Power button of a small camera drone: it carries a finger's push down to a switch on the circuit board. Heights are from the floor, x and y from the button's axis, in mm.

- Switch: plunger 2 across, top at z 31.9. It trips at 1.6 N after 0.25 of travel.
- Outer shell: hole 11.7 across. Its surface lies at about z 45.9 here and falls slightly forward.
- Under the shell, round the hole, is a flat face at z 43.4 with a soft foam ring stuck to it: 11.7 inside, 14.2 outside, 1.5 thick, 4 kPa when squeezed by 40%.
- Two ribs of the shell, 2.1 apart, stand at y 7.4 to 9.4 and reach down to z 40.75.
- It must not rattle, turn or trip the switch by itself.
- 60,000 a year.

Finger and switch are 14 mm apart in height, so the button is a cap on a long stem, in one ABS moulding.

The cap is 11.2 mm across, 0.25 mm clear of the hole all round, and its top follows the shell. It is hollow, with walls of about 1 mm. A dish 0.2 mm deep marks the place for the finger.

A flange of 14.2 mm keeps it from falling out and squeezes the foam from 1.5 to 1.0 mm. The foam's area is 51 mm², so at not quite 4 kPa it presses with about 0.2 N. That holds the stem on the switch without rattle, at an eighth of the 1.6 N that trips it.

A tab on the flange, 1.6 mm wide, stands between the two ribs and stops the button turning, which keeps its sloping top in line with the shell. The stem is 2.2 mm across at its tip, and four ribs widen upwards to stiffen it.

The model, in CadQuery:

```python
"""Button. Origin on its axis, at floor level."""

import math
import cadquery as cq

SHELL = 1.25
WALL = 1.1
DRAFT = 1.0
ROOF = [(-52, 39.7, 11.5, 39.2, 22, 36.0), (-34, 43.8, 12.3, 43.2, 22, 39.3), (-16, 46.0, 13.2, 45.4, 22, 40.6),
        (2, 46.9, 13.8, 46.3, 22, 41.2), (20, 47.0, 14.6, 46.3, 21.9, 41.8), (38, 46.4, 15.3, 45.6, 21.5, 42.3),
        (56, 45.3, 15.9, 44.4, 21.3, 42.0), (74, 43.2, 16.6, 42.3, 21.5, 40.7), (94, 39.7, 17.3, 39, 22, 38)]
WING_FALL, BAND_BULGE = 0.3, 0.3
BUTTON_Y = 46.7
BUTTON_D = 11.2
BUTTON_SEAT = 43.4
FLANGE_D = 14.2
FLANGE_GAP = 1.0
BOARD_Z = 29.4
BOARD_T = 1.0


def slope(degrees):
    return math.tan(math.radians(degrees))


def peg(d, z0, z1, draft=DRAFT):
    """A round boss or hole, d across at z0 and narrowing toward z1."""
    height = z1 - z0
    cone = cq.Solid.makeCone(d / 2, d / 2 - height * slope(draft), height, cq.Vector(0, 0, z0))
    return cq.Workplane(obj=cone)


def back(wall=0.0):
    """All under the crowned back, its two sloping bands and the wings."""
    sections = []
    for y, middle, x1, z1, x2, z2 in ROOF:
        right = [(x1, z1), ((x1 + x2) / 2, (z1 + z2) / 2 + BAND_BULGE), (x2, z2), (40, z2 - (40 - x2) * WING_FALL), (40, 2)]
        r, l = ([(side * (x - 0.2 * wall), z - 1.03 * wall) for x, z in right] for side in (1, -1))
        sections.append(
            cq.Workplane("XZ", origin=(0, y - BUTTON_Y, 0))
            .moveTo(*l[0])
            .threePointArc((0, middle - wall), r[0])
            .threePointArc(r[1], r[2])
            .lineTo(*r[3])
            .lineTo(*r[4])
            .lineTo(*l[4])
            .lineTo(*l[3])
            .lineTo(*l[2])
            .threePointArc(l[1], l[0])
            .wire()
            .val()
        )
    return cq.Workplane(obj=cq.Solid.makeLoft(sections))


flange, stem_end = BUTTON_SEAT - FLANGE_GAP - SHELL, BOARD_Z + BOARD_T + 1.5

button = peg(BUTTON_D, flange + SHELL, 48).intersect(back())

# flange and key
key = cq.Workplane("XY", origin=(-0.8, 5, flange)).box(1.6, FLANGE_D / 2 + 1.8 - 5, SHELL, centered=False)
button = button.union(peg(FLANGE_D, flange, flange + SHELL)).union(key)
button = button.cut(peg(BUTTON_D - 2, flange, 48).intersect(back(1.2)))

# stem and its four ribs
rib = (
    cq.Workplane("XY", origin=(0, 0, stem_end + 0.3))
    .rect(2 * 2, WALL)
    .workplane(offset=45 - (stem_end + 0.3))
    .rect(2 * 3.4, WALL + 2 * 0.12)
    .loft(ruled=True)
)
button = (
    button.union(peg(2.2, stem_end, 45.2, -0.6))
    .union(rib)
    .union(rib.rotate((0, 0, 0), (0, 0, 1), 90))
)

# finger dish
button = button.cut(peg(6.6, 44, 48, -DRAFT).cut(back(0.2)))

result = button
```
